A 6 kg battery, 126 mm wide and 112 mm high, slides into a delivery robot from behind and must not rattle or get marked. This part fills the 5.5 mm gap between the battery and the metal at each end. In front, the metal is a plate 110 mm wide, flat over its top 42 mm, with its top corners rounded at 6 mm; behind, it is a flat strap 40 mm high and wider than that plate. The same part should serve both places, take up small differences in battery length, and stay on the metal while the battery is out. Allow for jolts of 1 g, which is 60 N. The need is 4,000 a year.

The pad has to be thicker than its gap, so that it always pushes back. At 8 mm it is squeezed by 2.5 mm, or 31%, and a battery a millimetre short is still held.

Self-adhesive foam is soft enough not to mark the case, and sticks to the metal rather than to the battery. A steel-rule die cuts the outline in one stroke.

The size is the largest that fits both seats: 110 mm from the front plate and 40 mm from the strap. All four corners are rounded at 6 mm to match the plate's, so the pad has no top or bottom. A 60 N jolt spreads over about 4,370 mm², or 14 kPa; the foam's grade must be chosen to bear that.

CAD program (FreeCAD, mm):

```python
"""Battery pad."""

import FreeCAD as App
import Part
from FreeCAD import Vector

BATTERY_PAD = 8
BATTERY_MAT = ((110, 40), 6)


def make_battery_pad():
    (width, height), radius = BATTERY_MAT
    mat = Part.makeBox(width, height, BATTERY_PAD, Vector(-width / 2, -height / 2, 0))
    corners = [e for e in mat.Edges if e.BoundBox.ZLength > BATTERY_PAD / 2]
    return mat.makeFillet(radius, corners)


result = make_battery_pad()
Part.show(result)
```
